Two lids, one each side, close the forearm of a robot over its belt drives. Measure from the wrist axis, backward along the forearm. The rim is round at 42 mm radius about that axis, swells to 48 mm above and below by 120 mm back, and ends square at 247 mm. Its face is 43 mm from the forearm's mid-plane. Seven M3 threads lie 37 mm ahead of, above and below the axis, and 43 mm above and below the centre line at 120 and 235 mm back. Pulleys on the axis and at 91.5 or 159 mm back stand up to 10.6 mm out of the face. When the arm folds, the rear end passes between walls 54 mm from the mid-plane. A gasket adds 0.8 mm; the arm is washed down. 8,000 a year.

Height is tight both ways: the pulleys push the lid out and the folding arm pushes its rear end in. A raised panel 13.2 mm high with a 2.2 mm wall leaves about 1 mm over the tallest pulley. That puts the outside 57 mm from the mid-plane, too far for the walls at 54 mm.

So from 167 mm back, behind the middle of the last pulley, the panel falls by 3.5°. At its rear edge it is 52.8 mm out and passes. That holds only while the forearm is unrolled: turned 10° about its length, the bevel's rear corner stands 58 mm out and strikes. So the controller must keep the lids parallel to the walls while the rear end is between them. Below the panel the sides slope in as a bevel, which stiffens the thin shell.

The rim and screws are the same above and below the centre line, so a single die serves left and right. It is pressure die-cast in A380 and faced on the rim. The screws stand on 3.5 mm seats in notches open to the edge, which the die forms without slides.

The model, in CadQuery:

```python
"""Forearm cover.

The origin is on the wrist axis in the plane of the lid's rim, 43.8 mm from the forearm's mid-plane. x runs back along the forearm, z outward.
"""

import math
import cadquery as cq

FOREARM = 335
CLEARANCE = {2.5: 2.9, 3: 3.4, 4: 4.5, 5: 5.5, 10: 11}


def polar(radius, angle, centre=(0, 0)):
    return centre[0] + radius * math.cos(math.radians(angle)), centre[1] + radius * math.sin(math.radians(angle))


FOREARM_REAR = 88
FOREARM_TOP = 48
FOREARM_TAPER = 215
NOSE_R = 42
FOREARM_COVER = [(0.4, 0), (0.6, 2.5), (8, 8.5)]  # inset and height of its bevelled rim
FOREARM_PANEL, FOREARM_SCREW_INSET = (11, 13.2), 5
PANEL_FALL = (168, 3.5)  # FOREARM less the first is the x from which the panel falls to the rear by this angle, and so passes between the walls of the upper arm

# The screws beside the wrist face the gently swelling arc, so their notches run along its radius.
SWELL = FOREARM - FOREARM_TAPER
SWELL_R = (SWELL**2 / (FOREARM_TOP - NOSE_R) + FOREARM_TOP + NOSE_R) / 2
SWELL_WAY = math.degrees(math.atan2(NOSE_R - FOREARM_SCREW_INSET + SWELL_R - FOREARM_TOP, -SWELL))

# each screw's place and the direction from it to the nearest point of the rim
FOREARM_SCREWS = [
    *((polar(NOSE_R - FOREARM_SCREW_INSET, a), way) for a, way in ((90, SWELL_WAY), (180, 180), (-90, -SWELL_WAY))),
    *(((FOREARM - x, side * (FOREARM_TOP - FOREARM_SCREW_INSET)), side * 90) for x in (FOREARM_REAR + 12, FOREARM_TAPER) for side in (1, -1)),
]


def forearm_outline(inset, z):
    """The forearm from the side, about the wrist axis: round at the nose, swelling gently to its full height."""
    nose, half, swell, end = NOSE_R - inset, FOREARM_TOP - inset, FOREARM - FOREARM_TAPER, FOREARM - FOREARM_REAR - inset
    meet = polar(nose, 90 + 2 * math.degrees(math.atan((half - nose) / swell)))
    return (
        cq.Workplane("XY", origin=(0, 0, z))
        .moveTo(end, -half)
        .lineTo(end, half)
        .lineTo(swell, half)
        .tangentArcPoint(meet, relative=False)
        .threePointArc((-nose, 0), (meet[0], -meet[1]))
        .tangentArcPoint((swell, -half), relative=False)
        .close()
    )


FOREARM_COVER_SEAT = 3.5


def notch(point, toward, width, z, height):
    """A round-ended slot from a screw outward, wider at its top."""
    return (
        cq.Workplane("XY", origin=(0, 0, z))
        .center(*polar(8, toward, point))
        .slot2D(16 + width, width, toward)
        .extrude(height, taper=-2)
    )


def forearm_body(rows, wall):
    """The bevelled rim with the raised panel on it, which falls to the rear."""
    rim = cq.Solid.makeLoft([forearm_outline(inset, height).val() for inset, height in rows], True)
    panel = (
        forearm_outline(FOREARM_PANEL[0] + wall, rows[-1][1])
        .extrude(FOREARM_PANEL[1] - FOREARM_COVER[-1][1], taper=20)
        .faces(">Z")
        .edges()
        .fillet(2.5)
    )
    above = (
        cq.Workplane("XY")
        .transformed(rotate=(0, PANEL_FALL[1], 0), offset=(FOREARM - PANEL_FALL[0], 0, FOREARM_PANEL[1] - wall))
        .rect(300, 200)
        .extrude(50)
    )
    return cq.Workplane(obj=rim).union(panel).cut(above)


outside = forearm_body(FOREARM_COVER, 0)
room = forearm_body([(3, 0), (3.2, 1.5), (9, 6.3)], 2.2)

size = 3
for point, way in FOREARM_SCREWS:
    hole = cq.Workplane("XY").center(*point).circle(CLEARANCE[size] / 2).extrude(FOREARM_COVER_SEAT, taper=-2)
    outside = outside.cut(notch(point, way, 2 * size + 0.4, FOREARM_COVER_SEAT, 50)).cut(hole)
    room = room.cut(notch(point, way, 2 * size + 4, -1, 60))

result = outside.cut(room)
```
